With the filter off, an owner's finger can reach the fan of this desk vacuum. This part closes the fan's underside, guards it and lets 1.4 l/s through.

Heights are from the desk, radii from the fan axis. The fan is 45 mm across with its lower edge at 22.4; its 5 mm hub reaches down to 20.2. Three posts, 4.2 mm across, end at 21.6 on radius 25.6, at 330°, 90° and 210°, with pilots for 2 mm screws.

A removable filter frame grips this part's edge from below, at any angle. Its rim has an inner radius of 28.5, its sealing ring bears at height 20.4 between radii 22.3 and 23.35, and its spokes reach 18.4. The inlet upstream has 201 mm², which this part should not throttle. 50,000 a year.

A flat ABS disc does most of this: radius 28.35, from 20.4 to 21.6. That leaves 0.8 mm below the blades, 0.15 inside the filter's rim, and a plain round edge that can be gripped at any angle. The sealing ring meets an unbroken face, inside the screws.

The air opening is 25 mm across. Two rings and six spokes guard it, with gaps of 3.1 and 3.6 mm outside the rings, too narrow for a finger. About 330 mm² stays open, well above the inlet's 201. The inner ring is 1.4 mm deeper and surrounds the turning hub.

Six ribs of the same depth stiffen the grille. They stop at radius 21.3, inside the seal, and end at 19.0, 0.6 above the filter's spokes. On top, small cheeks fit round the posts and centre the part before the screws go in. All of it leaves a straight-opening mould.

The part in build123d (millimetres):

```python
"""Fan cover."""

from math import cos, radians, sin, tan
from build123d import *

WALL = 1.2  # inner walls and ribs
DRAFT = 0.7
LEAD_IN = 0.3
FRONT = 270  # bearing of the face, from +x
CLEAR_D = 2.3
HOOK_ANGLES = (FRONT, FRONT + 120, FRONT + 240)
DECK_Z = 30.3
FAN_POST_R, FAN_POST_D = 25.6, 4.2  # between the impeller and the filter's catches
MOTOR_BOSS_H = 1.6
FAN_H = 5.5
FAN_GAP = 0.8
FAN_TOP_Z = DECK_Z - MOTOR_BOSS_H - FAN_GAP
FAN_Z = FAN_TOP_Z - FAN_H
COVER_R, GRILLE_R, GRILLE_RINGS, SPOKES, COVER_RIB_H = 28.35, 12.5, (4, 8.3), 6, 1.4
COVER_TOP_Z = FAN_Z - FAN_GAP
COVER_Z = COVER_TOP_Z - WALL
FRAME_IN_R = 22.3


def polar(r, angle):
    return r * cos(radians(angle)), r * sin(radians(angle))


def lean(height, angle=DRAFT):
    return height * tan(radians(angle))


FAN_POST_ANGLES = [a + 60 for a in HOOK_ANGLES]
FAN_POSTS = [polar(FAN_POST_R, a) for a in FAN_POST_ANGLES]


def profile(*corners, plane=Plane.XZ):
    """A section from corners (u, z) or (u, z, fillet radius)."""
    with BuildSketch(plane) as section:
        Polygon(*[c[:2] for c in corners], align=None)
        for u, z, radius in (c for c in corners if len(c) == 3):
            fillet(section.vertices().sort_by_distance((u, z))[0], radius)
    return section.sketch


def bore(at, d, mouth_z, end_z, draft=0, lead_in=LEAD_IN):
    """A hole, d across behind the lead-in at its mouth."""
    throat_z = mouth_z + (lead_in if end_z > mouth_z else -lead_in)
    with BuildPart(mode=Mode.PRIVATE) as solid:
        revolve(profile((0, mouth_z), (d / 2 + lead_in, mouth_z), (d / 2, throat_z), (d / 2 - lean(abs(end_z - throat_z), draft), end_z), (0, end_z)), Axis.Z)
    return Pos(*at) * solid.part


def rib(at, size_x, size_y, root_z, tip_z):
    """A drafted rib, of that size at its tip."""
    grow = 2 * lean(abs(tip_z - root_z))
    with BuildPart(mode=Mode.PRIVATE) as solid:
        with BuildSketch(Plane.XY.offset(root_z)):
            Rectangle(size_x + grow, size_y + grow)
        extrude(amount=abs(tip_z - root_z), dir=(0, 0, 1 if tip_z > root_z else -1), taper=DRAFT)
    return Pos(*at) * solid.part


rib_end, hub_ring = FRAME_IN_R - 1, GRILLE_RINGS[0]
with BuildPart() as cover:
    revolve(profile((GRILLE_R, COVER_TOP_Z), (COVER_R, COVER_TOP_Z), (COVER_R, COVER_Z), (GRILLE_R, COVER_Z, 0.6)), Axis.Z)
    with BuildSketch(Plane.XY.offset(COVER_Z)):  # finger guard
        for r in sorted(GRILLE_RINGS, reverse=True):
            Circle(r + WALL / 2)
            Circle(r - WALL / 2, mode=Mode.SUBTRACT)
        with PolarLocations(GRILLE_RINGS[0], SPOKES):
            Rectangle(GRILLE_R - 1, WALL, align=(Align.MIN, Align.CENTER))
    extrude(amount=WALL)
    with BuildSketch(Plane.XY.offset(COVER_Z)):  # guards the impeller's hub
        Circle(hub_ring + WALL / 2)
        Circle(hub_ring - WALL / 2, mode=Mode.SUBTRACT)
    extrude(amount=-COVER_RIB_H)
    with PolarLocations((hub_ring + rib_end) / 2, SPOKES):  # stiffen the grille
        add(rib((0, 0), rib_end - hub_ring, 1.1, COVER_Z, COVER_Z - COVER_RIB_H))
    with BuildSketch(Plane.XY.offset(COVER_TOP_Z)):  # cheeks that locate it on the posts
        for angle in FAN_POST_ANGLES:
            with Locations(polar(FAN_POST_R, angle)):
                Rectangle(2.6, FAN_POST_D + 2.6, rotation=angle)
                Circle(FAN_POST_D / 2 + 0.12, mode=Mode.SUBTRACT)
    extrude(amount=1.5)
    add([bore(at, CLEAR_D, COVER_TOP_Z, COVER_Z) for at in FAN_POSTS], mode=Mode.SUBTRACT)

result = cover.part
```
